The laser scanner of a patrol robot must look out through a window well above the chassis shelf. This piece holds it there, level. Datum: the scanner's vertical axis and the shelf's upper face; left and right as seen by someone facing the robot's front.

- Scanner: 0.13 kg, base 50 × 50 mm, 66 mm above the shelf, with four M3 threads 7 mm deep on a 40 × 40 mm square.
- Shelf: two M4 threads, both 54 mm right of the axis, one 14 mm ahead and one 8 mm behind it. They are driven from above with the scanner already mounted.
- Behind, a mast pedestal that is lifted straight out begins 28 mm from the axis.
- Electrical units stand 63 mm to the left and 85 mm to the right.
- Dry room, 150 a year.

One folded strip reaches from the shelf to the scanner: a Z in 3 mm DC01 steel, laser cut, bent twice and zinc plated.

The upright stands 36 mm right of the axis. Its foot turns outward, away from the scanner, so the two M4 screws lie in the open and a driver comes straight down on them. The top plate turns inward under the scanner's whole base, with four 3.4 mm holes; M3 × 8 screws come up from below and enter 5 mm.

The strip is 50 mm wide like the scanner, so it ends 25 mm behind the axis and leaves 3 mm for the pedestal to lift past.

The scanner's 1.3 N acts 36 mm from the upright. On a 50 × 3 mm section that gives about 0.6 MPa, and upright and plate together tilt by only about 0.01°, so the plate stays level under its load.

The model, in CadQuery:

```python
"""Scanner riser.

The scanner's vertical axis stands at x = 0, y = -250, and the shelf's upper face at z = 74.
The brief's right is +x, and the robot's front lies toward -y.
"""

import cadquery as cq

CLEAR = {2: 2.4, 2.5: 2.9, 3: 3.4, 4: 4.5, 5: 5.5, 6: 6.6, 8: 9}
SHELF = 74
SCANNER_Y, SCANNER_Z, RISER_SCREWS = -250, 140, [(54, -264), (54, -242)]


def bend_edges(*points):
    """Selector for the edges along y whose middles stand at the given (x, z)."""
    first, second = [cq.selectors.NearestToPointSelector((x, SCANNER_Y, z)) for x, z in points]
    return first + second


def make_scanner_riser():
    t = 3
    left, right = 36 - t / 2, 36 + t / 2

    # Sheet of thickness t, bent at an inside radius of t
    part = (
        cq.Workplane("XZ", origin=(0, SCANNER_Y, 0))
        .polyline([
            (62, SHELF),
            (left, SHELF),
            (left, SCANNER_Z - t),
            (-26, SCANNER_Z - t),
            (-26, SCANNER_Z),
            (right, SCANNER_Z),
            (right, SHELF + t),
            (62, SHELF + t),
        ])
        .close()
        .extrude(25, both=True)
        .edges(bend_edges((right, SHELF + t), (left, SCANNER_Z - t)))
        .fillet(t)
        .edges(bend_edges((left, SHELF), (right, SCANNER_Z)))
        .fillet(2 * t)
    )

    riser_holes = (
        cq.Workplane("XY", origin=(0, 0, SHELF))
        .pushPoints(RISER_SCREWS)
        .circle(CLEAR[4] / 2)
        .extrude(t)
    )
    scanner_holes = (
        cq.Workplane("XY", origin=(0, SCANNER_Y, SCANNER_Z - t))
        .rarray(40, 40, 2, 2)
        .circle(CLEAR[3] / 2)
        .extrude(t)
    )
    return part.cut(riser_holes).cut(scanner_holes)


result = make_scanner_riser()
```
